Where an energy chain is anchored, its track needs a firm support under a box girder. Twelve are needed a year.

Distances run outward from the girder's outer side; heights from the face of the rivet nut under it.

- One M6 rivet nut lies 17 mm inward. Its screw comes from below.
- The track, 42 × 36 mm with a 1.5 mm floor, has its centre line 23 mm outward and its underside at height 0.
- An M6 × 12 screw holds the track from inside. Its thread must be in this part.
- The chain pushes and pulls along the girder with about 20 N; the track's outer wall should be backed against sideways knocks.
- Free space outward and downward.
- Surroundings: dry, with lint.

The thread needs about 6 mm of steel, one diameter for M6 in S235. A screw of 12 mm through a 1.5 mm floor reaches 10.5 mm down, and its end may stand out below. Thin sheet would need a nut set in it, so I use a solid L, cut from 20 mm S235 plate.

Its legs are drawn 20 mm thick, which nothing here calls for. Before it is made, both should be thinned to 8 mm from below and from outside, so that the faces toward the track stay where they are. The foot is then 80 mm long, and the girder's screw M6 × 25 instead of M6 × 35.

As drawn, the foot is 92 mm long. It has a 6.6 mm hole for the girder's screw and an M6 thread 40 mm further out for the track. Both run in the plane of the plate, so the laser cannot make them and they are drilled.

The upright stands 1 mm outside the track's wall and backs it. It rises 60 mm above the track's underside. At twelve a year a laser-cut profile needs no tool, so the thinner legs cost only a changed drawing, and they bring the part from 0.5 kg to under 0.2 kg. Zinc plating protects it.

The model, in CadQuery:

```python
"""Loop bracket. Carries the track at the fixed end of the energy chain.

x = 0 is the upright's outer face, 65 mm outward from the girder's outer side, and x runs inward.
y = 0 is the foot's underside, 20 mm below the rivet nut's face, and y runs up.
GUTTER_X (the track's centre line) and HANGER_X (its first value is the foot's inner end) count outward from the machine's middle; the girder's outer side is at 695.
"""

import cadquery as cq

CLEAR = {3: 3.4, 4: 4.5, 5: 5.5, 6: 6.6, 8: 9, 10: 11, 12: 13.5, 16: 18}
GUTTER_X = 718
HANGER_X = (668, 746)
LOOP_BRACKET = (92, 80, 20)
LOOP_BRACKET_T = 20


def angle_section(w, h, wall):
    return [(0, 0), (w, 0), (w, wall), (wall, wall), (wall, h), (0, h)]


bracket = (
    cq.Workplane("XY")
    .polyline(angle_section(*LOOP_BRACKET))
    .close()
    .extrude(LOOP_BRACKET_T / 2, both=True)
    .edges("|Z")
    .fillet(2)
    .copyWorkplane(cq.Workplane("XZ"))
    .moveTo(LOOP_BRACKET[0] - 10, 0)
    .hole(CLEAR[6], LOOP_BRACKET[2])
    .moveTo(HANGER_X[0] + LOOP_BRACKET[0] - GUTTER_X, 0)
    .hole(6, LOOP_BRACKET[2])
)

result = bracket
```
